Under the deck of a small robot hangs a Wi-Fi router, 74 mm wide, 22 mm high and 240 g, with no mounting holes of its own; two of these parts hold it up against the deck, with 2 mm of squeezed foam below it. They are fixed by M3 screws that come down through the 6 mm deck, on whose top a computer covers the strip from 27.5 mm on one side of the router's centreline to 55.5 mm on the other, so the 6.8 mm screw heads must lie beyond it. The robot drives indoors, and 100 parts a year are needed.

A hat-shaped strap goes round the router and needs nothing from it. It is 1.5 mm 5052 sheet, 14 mm wide, laser cut, bent four times and powder coated black.

Inside it measures 75 x 24 mm: the router with 0.5 mm of play each side, plus the foam, which takes up the height and stops rattle.

The computer decides the feet. Screws close to the router would come up under the board, so the feet are 29 mm long and the holes lie 61 mm from the centreline. The screw heads then clear the board's edge by about 2 mm. The strap is symmetrical, so it can't be fitted the wrong way round.

The holes are 4.2 mm, for clinch nuts, because nobody can hold a loose nut under the deck. All bends have one inside radius, 1.5 mm, so one brake tool makes them.

The model, in build123d:

```python
"""Router strap, drawn upside down: the deck's underside is z = 0, and the strap hangs from it toward +z."""

from build123d import *

THIN_T = 1.5
CLINCH_HOLE = 4.2
PAD_FITTED = 2
ROUTER_W = 74
ROUTER_H = 22
STRAP_W = 14
STRAP_FOOT = 29
STRAP_HOLES = 122
STRAP_PLAY = 0.5


def hat_section(inside_w, inside_h, foot):
    """A strap of thin sheet in the XZ plane: feet on z = 0, all bends at one thickness inside."""
    a, t = inside_w / 2, THIN_T
    half = [(a, inside_h), (a, 0), (a + t + foot, 0), (a + t + foot, t), (a + t, t), (a + t, inside_h + t)]
    with BuildSketch(Plane.XZ) as sketch:
        with BuildLine():
            Polyline(*half, *[(-x, z) for x, z in reversed(half)], close=True)
        make_face()
        for corners, radius in (((half[0], half[4]), t), ((half[1], half[5]), 2 * t)):
            fillet([v for v in sketch.vertices() if any(abs(abs(v.X) - x) + abs(v.Y - z) < 0.01 for x, z in corners)], radius)
    return sketch.sketch


with BuildPart() as strap:
    extrude(hat_section(ROUTER_W + 2 * STRAP_PLAY, ROUTER_H + PAD_FITTED, STRAP_FOOT), STRAP_W / 2, both=True)
    with GridLocations(STRAP_HOLES, 0, 2, 1):
        Hole(CLINCH_HOLE / 2, THIN_T)

result = strap.part
```
